A small service cover on a car's inverter must keep out water at IP67, from -40 °C upward, and be opened and closed again in repair. The housing has a groove 2.5 mm wide and 2.4 mm deep, whose centre line is a rectangle of 56 x 32 mm with 9 mm corners. A flat metal cover closes it, metal to metal, with two M5 screws on the long axis, 34 mm either side of the centre. Design the seal for this groove; 150,000 a year are needed.

The cover stops on metal, so the seal's height alone sets its squeeze. I make the section 3 mm high in the 2.4 mm groove: it stands 0.6 mm proud and is pressed by 20%.

Rubber keeps its volume, so the groove needs spare room. At 1.8 mm wide with round ends the section has 4.7 mm², and the groove has 6.0 mm². It is 78% full, and the cover can close.

A tall section stands upright in the groove, and its round top and bottom seal on narrow lines, which two screws can press down. Whether the cover stays flat enough midway between them is still to be tested.

The ring is moulded to the groove's shape, with no joint that could leak. The mould parts on the flanks, so flash stays off both sealing lines. EPDM stays elastic in the cold and withstands water and glycol.

CAD program (FreeCAD, mm):

```python
"""Service gasket."""

import math
import FreeCAD as App
import Part
from FreeCAD import Vector

GASKET_GROOVE, GASKET_SECTION = (2.5, 2.4), (1.8, 3)  # wide, high
SERVICE_OPENING = (50, 26)
SEAL_LAND = 6


def oblong(length, width, radius, z):
    """A wire round a rectangle with rounded corners, from the start of its front side."""
    x, y = length / 2, width / 2
    a, b = x - radius, y - radius
    d = radius * math.sqrt(0.5)
    return Part.Wire([
        Part.LineSegment(Vector(-a, -y, z), Vector(a, -y, z)).toShape(),
        Part.Arc(Vector(a, -y, z), Vector(a + d, -b - d, z), Vector(x, -b, z)).toShape(),
        Part.LineSegment(Vector(x, -b, z), Vector(x, b, z)).toShape(),
        Part.Arc(Vector(x, b, z), Vector(a + d, b + d, z), Vector(a, y, z)).toShape(),
        Part.LineSegment(Vector(a, y, z), Vector(-a, y, z)).toShape(),
        Part.Arc(Vector(-a, y, z), Vector(-a - d, b + d, z), Vector(-x, b, z)).toShape(),
        Part.LineSegment(Vector(-x, b, z), Vector(-x, -b, z)).toShape(),
        Part.Arc(Vector(-x, -b, z), Vector(-a - d, -b - d, z), Vector(-a, -y, z)).toShape(),
    ])


def strip(centre, width, height):
    """An upright slot across the X direction, round at both ends."""
    r, h = width / 2, (height - width) / 2
    p1, p2 = centre + Vector(0, r, -h), centre + Vector(0, r, h)
    p3, p4 = centre + Vector(0, -r, h), centre + Vector(0, -r, -h)
    return Part.Wire([
        Part.LineSegment(p1, p2).toShape(),
        Part.Arc(p2, centre + Vector(0, 0, h + r), p3).toShape(),
        Part.LineSegment(p3, p4).toShape(),
        Part.Arc(p4, centre + Vector(0, 0, -h - r), p1).toShape(),
    ])


width, height = GASKET_SECTION
length, depth = SERVICE_OPENING[0] + SEAL_LAND, SERVICE_OPENING[1] + SEAL_LAND
radius = 6 + SEAL_LAND / 2
z = height / 2 - GASKET_GROOVE[1]
middle = oblong(length, depth, radius, z)

section = strip(Vector(radius - length / 2, -depth / 2, z), width, height)
result = middle.makePipeShell([section], True, False)
Part.show(result)
```
